Each arm of a quadcopter is bolted under a 1.6 mm glass-epoxy plate, with a gap of 6.35 mm between plate and arm. This part fills that gap around each M3 × 22 screw.

The screw's head lies on the plate, and the screw runs on through the arm to a nut. Holes are 3.2 mm in both plate and arm, and the arm's has a 0.3 mm chamfer. During assembly the plate is turned upside down with all twelve screws in it. None may drop out or lean, because the arms are then lowered over them.

The nut clamps the joint with up to 800 N, and a hard landing presses up to 250 N more through one piece. All twelve must be equally long, or the arms will not sit level. Quantity: 7,200 a year.

A plain tube would hold the gap but let the screws fall out when the plate is turned over. So the bore is tapped M3 right through. Screwed tight against the plate, the spacer clamps the screw's head and makes it a fixed stud, with 6.35 mm of thread to keep it upright.

Aluminium bar of 5 mm diameter leaves a 1 mm wall. The diameter also reaches past the chamfered mouth of the arm's hole, 3.8 mm across. Clamp and landing together put 1,050 N on the 6.8 mm² that touch the arm, or about 154 MPa; 6061-T6 yields at about 275 MPa.

The piece is drilled, tapped and parted off, then faced to length, since length is the one size that sets the arms level. Both thread mouths have 0.3 mm lead-ins, so either end can go first. Outer edges are broken 0.1 mm.

CAD program (build123d, mm):

```python
"""Spacer. Tapped, so that it fixes its arm screw to the upper plate as a stud."""

from build123d import *

LEAD_IN = 0.3  # chamfer at both mouths of the arms' bolt holes and of all tapped holes
POST_D = 5
THREAD = 3
SPACER_L = 6.35
BREAK = 0.1  # outer edge, which enters nothing and bears on the laminate
ON_BASE = (Align.CENTER, Align.CENTER, Align.MIN)

with BuildPart() as spacer:
    Cylinder(POST_D / 2, SPACER_L, align=ON_BASE)
    chamfer(spacer.edges().filter_by(GeomType.CIRCLE), BREAK)
    Hole(THREAD / 2)
    chamfer(spacer.edges(Select.LAST).filter_by(GeomType.CIRCLE), LEAD_IN)

result = spacer.part
```
